We need the cushion for the end stops of a robot's elbow. A steel pin with a 9 mm nose travels in a curved slot round the elbow axis. The slot has a middle radius of 51 mm, is 11 mm wide and 15 deep, and has round ends. One cushion lies at each end of it, and the pin has to meet it 22.8 degrees before the end of the slot. The drive can press the pin on with 127 N m, and the cushion must spring back from that and from a slow run-in. After a crash at full speed it may be replaced. The slot is in a painted aluminium casting in a dry hall. With two in each robot, that makes 1,200 a year.

127 N m at 51 mm radius is 2.5 kN on a very small piece, which calls for a hard rubber: polyurethane of 55 Shore D, moulded to shape.

The pad is an arc on the slot's own radius, 22.8 degrees long, or about 20 mm. The end toward the pin is square, to give it a full face. The other end is round, with a radius of 4.5 mm, and lies in the slot's round end.

Rubber hardly changes volume, so it needs somewhere to go when it is squeezed. I make the section 9 x 14 mm in a slot of 11 x 15. That leaves 1 mm on each side and above, and lets the section grow by nearly a third before it fills the slot. The mean pressure in that section is 2,500 / 126 = 20 MPa.

Top and bottom are alike, so the same pad turned over fits the other end, and one mould makes both. It is glued in.

CAD program (FreeCAD, mm):

```python
"""J2 stop pad. Its round end lies in the slot's, and it has room to bulge by nearly a third"""

import math
import FreeCAD as App
import Part
from FreeCAD import Vector


def polar(r, angle):
    return Vector(r * math.cos(math.radians(angle)), r * math.sin(math.radians(angle)), 0)


def subtended(length, r):
    """The degrees that an arc of that length spans."""
    return math.degrees(length / r)


J2_LIMIT = 145
STOP_GAP = 1.5  # degrees from each end of the elbow's travel to its pad
J2_STOP_R = 51
J2_STOP_WEB = 10
J2_PIN_NOSE = 9
J2_PAD_W, J2_PAD_T = 9, 14
J2_PAD_ANGLE = J2_LIMIT + STOP_GAP + subtended(J2_PIN_NOSE / 2, J2_STOP_R)
J2_PAD_SPAN = 180 - subtended(J2_STOP_WEB / 2, J2_STOP_R) - J2_PAD_ANGLE

r = J2_STOP_R
width = J2_PAD_W
span = J2_PAD_SPAN
height = J2_PAD_T

straight = span - subtended(width / 2, r)
inner = [polar(r - width / 2, a) for a in (0, straight / 2, straight)]
outer = [polar(r + width / 2, a) for a in (0, straight / 2, straight)]
tip = polar(r, straight) + polar(width / 2, straight + 90)

profile = Part.Wire([
    Part.Arc(*outer).toShape(),
    Part.Arc(outer[2], tip, inner[2]).toShape(),
    Part.Arc(*inner[::-1]).toShape(),
    Part.LineSegment(inner[0], outer[0]).toShape(),
])
pad = Part.Face(profile).extrude(Vector(0, 0, height))

result = pad
Part.show(result)
```
